Four battery packs lie in a drone's nose, two side by side and two high, against a fixed wall behind them. Something in front must keep them there, and come out by hand at every battery change.
- Datum: top of the floor, on the centre line, at the packs' front faces; x forward.
- Each pack is 90 wide and 62 high. On its front is a pull loop, 20 wide, centred 45 from the centre line at half the pack's height.
- A foam pad goes between, 6 thick and squeezed to 4.
- Two M4 nut plates lie under the floor at x 22, 16 either side of centre.
- The next frame stands at x 106.
- Load: 102 N forward, 10.4 kg of packs at 1 g. Straps hold them down.
- 120 aircraft a year, one each.

One stop on the centre line can hold all four packs if it touches both columns and both layers. It is 60 wide, which leaves 5 mm to the pull loops, and 84 high, so it reaches 22 mm up the upper packs.

The shape is an angle: a 3 mm wall, a 4 mm foot 34 long, and a 4 mm gusset up the middle. The push tries to tip it over the front of its foot. Each layer pushes with 51 N, at heights of 31 and 73 mm. Held by screws 16 mm behind that edge, this pulls about 166 N on each screw, which M4 carries easily. Without the gusset the wall would bend at its root.

The gusset runs between the two 4.5 mm holes, so a thumb screw can be turned on each side of it. Printed PA12 gives wall, foot and gusset in one piece without a mould.

The part in FreeCAD (millimetres):

```python
"""End stop. Holds the packs against the fixed wall behind them.

x = 0 is the back of the stop's own wall, 4 ahead of the packs' front faces: the squeezed pad lies between.
"""

import FreeCAD as App
import Part
from FreeCAD import Vector

PLY = 4
THIN_PLY = 3
END_STOP_SIZE = (34, 60, 84)
END_STOP_SCREWS = ((18, -16), (18, 16))

length, width, height = END_STOP_SIZE
base = Part.makeBox(length, width, PLY, Vector(0, -width / 2, 0))
wall = Part.makeBox(THIN_PLY, width, height, Vector(0, -width / 2, 0))

profile = [(0, 0), (length, 0), (length, PLY), (THIN_PLY, height), (0, height), (0, 0)]
rib = Part.Face(Part.makePolygon([Vector(x, -2, z) for x, z in profile])).extrude(Vector(0, 4, 0))

stop = base.multiFuse([wall, rib]).removeSplitter()
for x, y in END_STOP_SCREWS:
    stop = stop.cut(Part.makeCylinder(4.5 / 2, PLY + 2, Vector(x, y, -1)))

result = stop
Part.show(result)
```
